- Closes the gear room on the side of a robot's wrist, keeps grease in and wood dust out, and takes knocks.
- Datum: the larger gear's axis on the flat joint face; X points to the smaller gear.
- Larger gear: 130 mm across. Smaller gear: 70 mm across, at X 96. Both stand 11 mm above the face.
- On each gear's axis a 22 mm washer and a screw head stand 19 mm above the face.
- The wrist offers nine M5 threads: five on a 150 circle from 90 to 270 degrees, and four at (88, ±66) and (125, ±40).
- Grease must be changed without taking the cover off.
- It rides at the end of a 3 m arm, so weight counts.
- 300 a year.

Weight at the end of a long arm rules out iron, which weighs 2.6 times as much. A356 in sand suits a closed shell with thick screw places, and one core forms the inside.

The room follows the gears in two steps. It is 14.5 mm deep over the teeth, which leaves 3.5, and 22 deep over the screw heads, which leaves 3. The cover is 28 mm high, so 6 mm of metal remain at its thinnest over the heads. Toward the rear the top slopes down by 9 degrees.

Round the large gear the rim is about 13 mm wide, enough for the M5 screws and a band of liquid gasket. The screws seat 12 mm below the top, which keeps eight heads out of the way of knocks; the rearmost stands 1.7 mm out of the slope. The joint face is milled.

Two M10x1 ports in the top let new grease in and old grease out.

The model, in build123d:

```python
"""Gear cover."""

import math
from collections import namedtuple
from functools import cache
from build123d import *

LEAD_IN = 0.8  # chamfer at the mouth of a milled seat
RING_FIT = 0.012  # interference of a bearing's inner ring: k5
DOWEL_FLOAT = 1
PITCH = {3: 0.5, 4: 0.7, 5: 0.8, 6: 1, 8: 1.25, 10: 1.5, 12: 1.75, 16: 2, 20: 2.5}
CLEARANCE = {3: 3.4, 4: 4.5, 5: 5.5, 6: 6.6, 8: 9, 10: 11, 12: 13.5, 16: 17.5, 20: 22}  # ISO 273
CAP_HEAD = {3: (5.5, 2.5), 4: (7, 3), 5: (8.5, 4), 6: (10, 5), 8: (13, 6), 10: (16, 8), 12: (18, 10), 16: (24, 14), 20: (30, 17)}  # ISO 4762: head, socket
KEYS = {5: (5, 3, 2.3), 6: (6, 3.5, 2.8), 8: (7, 4, 3.3), 10: (8, 5, 3.3)}  # DIN 6885 by width: height, depth in shaft, depth in hub
DRILL_POINT = 118
Seat = namedtuple("Seat", "on d height mouth", defaults=(None,))  # a milled round: its floor, how high it is cleared, and how high a fit's mouth lies
Flat = namedtuple("Flat", "on length width height")  # a face-milled flat
Holes = namedtuple("Holes", "on at d depth tap thread pitch sink reamed", defaults=(0, 0, 0, None, False))
DowelSlot = namedtuple("DowelSlot", "on d depth")  # milled along its plane's X
Keyseat = namedtuple("Keyseat", "shaft width length middle")  # lies toward +X
Spur = namedtuple("Spur", "module teeth width bore key hub_d hub pulled", defaults=(0, 0, False))


def sin(degrees):
    return math.sin(math.radians(degrees))


def cos(degrees):
    return math.cos(math.radians(degrees))


def tan(degrees):
    return math.tan(math.radians(degrees))


def spots(d, angles):
    return tuple((d / 2 * cos(a), d / 2 * sin(a)) for a in angles)


def face(way, x=0, y=0, z=0):
    """The plane through a point that looks along "+X", "-Y" and so on."""
    normal = [int(way[0] + "1") * (way[1] == axis) for axis in "XYZ"]
    return Plane((x, y, z), x_dir=(0, 1, 0) if way[1] == "X" else (1, 0, 0), z_dir=tuple(normal))


def tapped(on, at, m, thread, pitch=None):
    pitch = pitch or PITCH[m]
    return Holes(on, at, round(m - pitch + 0.01, 1), thread + 3 * pitch, m, thread, pitch)


def cleared(on, at, m, depth, sink=None):
    return Holes(on, at, CLEARANCE[m], depth + 1, sink=sink and (CAP_HEAD[m][0] + 1 + (m > 6) + 0.5 * (m == 5), sink))


CROSS_WHEEL, CROSS_PINION = (Spur(2, teeth, 14, 17 - RING_FIT, 5, 27, 7) for teeth in (63, 33))
CROSS_CENTRES = CROSS_WHEEL.module * (CROSS_WHEEL.teeth + CROSS_PINION.teeth) / 2
COVER_H = 28
CHEEK_OUTLINE = ((0, 0, 82), (88, -58, 22), (128, -28, 17), (128, 28, 17), (88, 58, 22))
CHEEK_ROOM = ((0, 0, 68), (CROSS_CENTRES, 0, 42))
COVER_SCREWS = (*spots(150, (90, 135, 180, 225, 270)), (88, 66), (88, -66), (125, 40), (125, -40))
COVER_CREASE, COVER_SLOPE = -20, 9


def turned(outline, on=Plane.XY, mode=Mode.ADD):
    """Revolves (diameter, height) points about the plane's normal; a third number rounds that corner."""
    with BuildSketch() as profile:
        Polygon(*[(p[0] / 2, p[1]) for p in outline], align=None)
        for d, z, *radius in outline:
            if radius:
                fillet(profile.vertices().sort_by_distance((d / 2, z))[0], radius[0])
    upright = Plane(on.origin, x_dir=on.x_dir, z_dir=-on.y_dir)
    revolve(upright * profile.sketch, Axis(on.origin, on.z_dir), mode=mode)


def block(length, width, radius, low, high, on=Plane.XY, mode=Mode.ADD, taper=0, edge=0):
    with BuildSketch(on.offset(low)) as outline:
        RectangleRounded(length, width, radius) if radius else Rectangle(length, width)
    raised(outline.sketch, on.z_dir, high - low, mode, taper, edge)


def raised(sketch, way, height, mode=Mode.ADD, taper=0, edge=0):
    """Extrudes a sketch, with draft and a rounded far edge if asked."""
    way, outline = Vector(way), sketch.face()
    with BuildPart() as lump:
        extrude(outline if outline.normal_at().dot(way) > 0 else -outline, height, taper=taper)
        if edge:
            fillet(lump.faces().sort_by(Axis((0, 0, 0), way))[-1].edges(), edge)
    add(lump.part, mode=mode)


def belt(circles, on=Plane.XY, inset=0):
    """The outline that a belt takes round circles (x, y, radius), listed anticlockwise."""
    touches = []
    for (x0, y0, r0), (x1, y1, r1) in zip(circles, [*circles[1:], circles[0]]):
        touches.append(math.degrees(math.atan2(y1 - y0, x1 - x0) - math.acos((r0 - r1) / math.hypot(x1 - x0, y1 - y0))))
    rim = lambda c, a: (c[0] + (c[2] - inset) * cos(a), c[1] + (c[2] - inset) * sin(a))
    with BuildSketch(on) as outline:
        with BuildLine():
            for k, circle in enumerate(circles):
                first, last = touches[k - 1], touches[k]
                ThreePointArc(rim(circle, first), rim(circle, first + (last - first) % 360 / 2), rim(circle, last))
                Line(rim(circle, last), rim(circles[(k + 1) % len(circles)], last))
        make_face()
    return outline.sketch


def hole_outline(holes):
    steps = [holes.sink] if holes.sink else []
    steps += [(holes.tap, holes.thread)] if holes.tap else []
    outline, top = [(0, 0)], 0
    for d, low in [*steps, (holes.d, holes.depth)]:
        outline += [(d, -top), (d, -low)]
        top = low
    return [*outline, (0, -holes.depth - holes.d / 2 / tan(DRILL_POINT / 2))]


def machined(cuts):
    """Takes seats, flats, slots, holes and keyseats out of the piece."""
    for cut in cuts:
        if isinstance(cut, Seat):
            wall = [(cut.d, cut.height)]
            if cut.mouth:
                wall = [(cut.d, cut.mouth - LEAD_IN), (cut.d + 2 * LEAD_IN + 0.2, cut.mouth + 0.1)]
            turned([(0, 0), (cut.d, 0), *wall, (0, wall[-1][1])], cut.on, Mode.SUBTRACT)
        elif isinstance(cut, Flat):
            block(cut.length, cut.width, 20, 0, cut.height, cut.on, Mode.SUBTRACT)
        elif isinstance(cut, DowelSlot):
            with BuildSketch(cut.on) as slot:
                SlotCenterToCenter(2 * DOWEL_FLOAT, cut.d)
            extrude(slot.sketch, cut.depth, dir=-cut.on.z_dir, mode=Mode.SUBTRACT)
        elif isinstance(cut, Keyseat):
            with BuildSketch(face("+X", cut.shaft / 2 - KEYS[cut.width][1], 0, cut.middle)) as slot:
                SlotOverall(cut.length, cut.width, rotation=90)
            extrude(slot.sketch, KEYS[cut.width][0], mode=Mode.SUBTRACT)
        else:
            with BuildPart() as drill:
                turned(hole_outline(cut))
            add([Location(cut.on) * Pos(*p) * drill.part.solid() for p in cut.at], mode=Mode.SUBTRACT)


def casting(skin, rooms, cuts):
    """A link as poured, less its cores, then machined."""
    with BuildPart() as piece:
        add(skin)
        add(rooms, mode=Mode.SUBTRACT)
        machined(cuts.values())
    return piece.part


@cache
def gear_cover_skin():
    with BuildPart() as skin:
        raised(belt(CHEEK_OUTLINE, Plane.XY.offset(-2)), (0, 0, 1), COVER_H + 2, taper=2)
        split(bisect_by=Plane((COVER_CREASE, 0, COVER_H), z_dir=(-sin(COVER_SLOPE), 0, cos(COVER_SLOPE))), keep=Keep.BOTTOM)
        fillet([e for e in skin.edges() if e.bounding_box().min.Z > 5 and not (e.geom_type == GeomType.LINE and abs(e.center().X - COVER_CREASE) < 1)], 3)
    return skin.part


@cache
def gear_cover_rooms():
    with BuildPart() as rooms:
        raised(belt(CHEEK_ROOM, Plane.XY.offset(-2), -0.5), (0, 0, 1), 16.5, taper=2, edge=2)
        raised(belt(((0, 0, 18), (CROSS_CENTRES, 0, 30)), Plane.XY.offset(10)), (0, 0, 1), 12, taper=3, edge=3)
    return rooms.part


GEAR_COVER_CUTS = {
    "joint face": Flat(face("-Z", 31), 250, 180, 2),
    "screws": cleared(face("+Z", z=COVER_H), COVER_SCREWS, 5, COVER_H, 12),
    "grease ports": tapped(face("+Z", z=COVER_H), ((45, 38), (45, -38)), 10, 17, 1)._replace(sink=(16, 3)),
}


@cache
def make_gear_cover():
    return casting(gear_cover_skin(), gear_cover_rooms(), GEAR_COVER_CUTS)


result = make_gear_cover()
```
